When a wafer-coating head is taken off its machine for cleaning, it is stood on a bench. Loose silica powder falls from its open underside and must not reach the bench. The head stands in this part.

- The head weighs 19.9 kg and rests on the lower edge of its housing: a rectangle 127 × 316 mm outside, of 2 mm sheet.
- Delicate shields inside the housing end 1 mm above that edge. Nothing may touch them.
- The head is lowered in and lifted out by a handle on top, so it needs some play sideways.
- The part lies on a flat bench in a clean area, at room temperature, and is wiped clean after use.
- It is not fixed to the head.
- 100 are needed a year; there is little money for tooling.

Powder has to be caught under and just around the housing, so a shallow open box is enough. It is folded from one laser-cut blank of 1.5 mm 304 sheet, which needs no mould and no welding but at its four corners, does not rust and wipes clean.

Inside it measures 131 × 320 mm. That leaves 2 mm on every side of the housing, enough to lower 20 kg in by its handle without catching the rim.

The floor is plain and flat, because the shields hang only 1 mm above it; a taller rib or screw head would touch them. The bench carries the floor, and the housing's edge presses on it with only 195 N / 1,750 mm² = 0.11 MPa.

The rim stands 10.5 mm above the floor. The ends are folded up first, then the long sides, which run on past the ends and cover the corners. Folding alone leaves a 0.2 mm seam and, at floor level, a hole 3 mm square at each corner, where fine powder would escape onto the bench, which it must not. So all four corners are TIG welded shut from outside, hole and seam, with filler rod. A copper block held inside the corner keeps the weld to the shape of the bends, out of the housing's way. Outside, the welds are dressed to the bends, and flush underneath so that the floor still lies flat.

The part in CadQuery (millimetres):

```python
"""Tray."""

import cadquery as cq

HALF_W = 63.5
HALF_L = 158
TRAY_T, TRAY_H, TRAY_GAP = 1.5, 12, 2
TRAY_X, TRAY_Y = HALF_W + TRAY_GAP, HALF_L + TRAY_GAP


def block(across, along, floor, radius):
    """A block that stands at that height, with its lower edges rounded."""
    return (
        cq.Workplane("XY", origin=(0, 0, floor))
        .rect(2 * across, 2 * along)
        .extrude(TRAY_H)
        .faces("<Z")
        .edges()
        .fillet(radius)
    )


# Folded from one blank; the corners are TIG welded shut and dressed to the bends
tray = block(TRAY_X + TRAY_T, TRAY_Y + TRAY_T, 0, 2 * TRAY_T).cut(block(TRAY_X, TRAY_Y, TRAY_T, TRAY_T))

result = tray
```
